- Four M6 screws fasten the foot of a hollow upright to a plate at the wearer's back. This part receives them inside the upright.
- The upright is a box section, 46 × 21 mm inside with 2 mm walls, open at its lower end.
- Measured from the centre of the pattern, the screws stand at ±15 mm across and ±16 mm along the upright. The open end is 25 mm below that centre.
- Each screw reaches 11 mm past the wall's inner face.
- The upright is bent with 240 Nm at its foot, front to back. The plate behind the joint is 50 mm high.
- It goes in by hand from the open end and must find its place without a tool inside. 30 a year.

Four loose nuts could not be held inside the box, so one block carries all four threads. It is 45 mm wide in a 46 mm space: it slides in easily and cannot turn. At 50 mm long it covers the whole height of the plate and sits flush with the open end, where a finger can line it up.

The load sets the thread. If the foot tips about the plate's edge, the far pair of screws is 41 mm away and the near pair 9 mm. Each far screw then pulls 2.8 kN. In 10 mm of thread, half the core cylinder is π × 5 × 10 / 2 = 79 mm², so the stress is 36 MPa. The 11 mm reach of the screws fills that thickness.

7075 carries this at a third of steel's weight. The block is laser-cut from plate, drilled and tapped in a jig, and tumbled.

CAD program (FreeCAD, mm):

```python
"""Spine nut. In the spine's open foot; it clamps the front wall to the back plate.

X runs up the spine, Z away from the plate. The centre of the screw pattern is at X = -34, Y = 0; the wall's inner face is at Z = 8.
"""

import FreeCAD as App
import Part
from FreeCAD import Vector

ARM_Y = 119
BACK_HIGH = 50
BACK_ROW = 16
SPINE_WIDE, SPINE_Z, SPINE_WALL, SPINE_SCREW_Y, SPINE_NUT_T = 50, (6, 31), 2, 15, 10  # box section 50 x 25 x 2
PACK_Y = 153
UP = Vector(0, 0, 1)


def grid(wide, long):
    return [(i * wide / 2, j * long / 2) for i in (-1, 1) for j in (-1, 1)]


def on(z, points):
    return [Vector(x, y, z) for x, y in points]


SPINE_AT = grid(2 * SPINE_SCREW_Y, 2 * BACK_ROW)
SPINE_FOOT_X = ARM_Y - PACK_Y
SPINE_X = SPINE_FOOT_X - BACK_HIGH / 2
SPINE_FOOT_AT = [(y + SPINE_FOOT_X, x) for x, y in SPINE_AT]
SPINE_NUT_Z = SPINE_Z[0] + SPINE_WALL
SPINE_NUT_HOLES = [Part.makeCylinder(6 / 2, SPINE_NUT_T, p, UP) for p in on(SPINE_NUT_Z, SPINE_FOOT_AT)]  # tap

half = SPINE_WIDE / 2 - SPINE_WALL - 0.5
nut = Part.makeBox(BACK_HIGH, 2 * half, SPINE_NUT_T, Vector(SPINE_X, -half, SPINE_NUT_Z))
corners = [e for e in nut.Edges if e.BoundBox.ZLength > SPINE_NUT_T / 2]
nut = nut.makeFillet(3, corners)
nut = nut.cut(SPINE_NUT_HOLES)

result = nut
Part.show(result)
```
